At the rear edge of a dump body the floor overhangs the two long beams that carry it. This member holds up the overhang on one side.

- Datum: the beam's outer face, 1,352 mm from the body's middle, at the floor's underside.
- The beam's side is a 20 mm web, 355 mm deep below the floor. The member is welded to it and to the floor.
- The rear edge must be supported out to 2,200 mm from the middle.
- Worst load: a 10 t rock resting on the outermost end as the body tips.
- The outer end will be closed with a welded cap, against mud.
- Nothing stands below it. 60 a year, with no press or die to be bought.

It is a short cantilever, so I look for depth and closed walls in a stock section. Hollow section of S355, 200 mm deep, 250 mm wide and 20 mm thick, needs one saw cut at each end.

The length is 847.5 mm, from the beam's face to 2,200 mm from the middle. A 10 t rock at the tip gives 98.1 kN x 0.8475 m = 83 kN m at the root. The section modulus, allowing for the rounded corners, is about 8.6e5 mm³, so the stress is some 97 MPa. The floor welded on top helps further.

The broad side lies against the floor and backs a 250 mm strip of the rear edge. The closed section also resists twisting when a rock lies to one side of its middle. Its 200 mm depth fits within the beam's web, and the 20 mm wall matches it for welding.

The model, in build123d:

```python
"""Lip bolster. z runs outward from the beam's face and x points up to the floor; the origin is in the middle of the section, 100 mm below the floor's underside."""

from math import cos, radians, sin
from build123d import *

FLOOR_L = 6880
TAIL_U = 7850
TAIL_X = 2200
BOLSTER = (200, 250, 20)
SILL, TAIL_BOLSTERS = (400, 400, 20), {"Tail bolster": (FLOOR_L, 3100), "Lip bolster": (TAIL_U - BOLSTER[1] / 2, TAIL_X)}  # where each lies and ends
RAIL_IN = 1000
RAIL_W = 305
RAIL_X = RAIL_IN + RAIL_W / 2
UP = (0, 0, 1)


def section(size):
    """Round bar (d,), tube (d, wall) or hollow section (w, h, wall)."""
    with BuildSketch() as sketch:
        if len(size) == 3:
            w, h, wall = size
            RectangleRounded(w, h, 2 * wall)
            RectangleRounded(w - 2 * wall, h - 2 * wall, wall, mode=Mode.SUBTRACT)
        else:
            Circle(size[0] / 2)
            if len(size) == 2:
                Circle(size[0] / 2 - size[1], mode=Mode.SUBTRACT)
    return sketch.sketch


def bar(size, length, start=0, end=0):
    """A sawn length of stock from z = 0; a mitre moves the cut along z by its tangent times x."""
    extrude(Pos(0, 0, -size[0]) * section(size), length + 2 * size[0], dir=UP)
    split(bisect_by=Plane((0, 0, 0), z_dir=(-sin(radians(start)), 0, cos(radians(start)))), keep=Keep.TOP)
    split(bisect_by=Plane((0, 0, length), z_dir=(-sin(radians(end)), 0, cos(radians(end)))), keep=Keep.BOTTOM)


SILL_OUT = RAIL_X + SILL[0] / 2
name = "Lip bolster"

with BuildPart() as part:
    bar(BOLSTER, TAIL_BOLSTERS[name][1] - SILL_OUT)

result = part.part
```
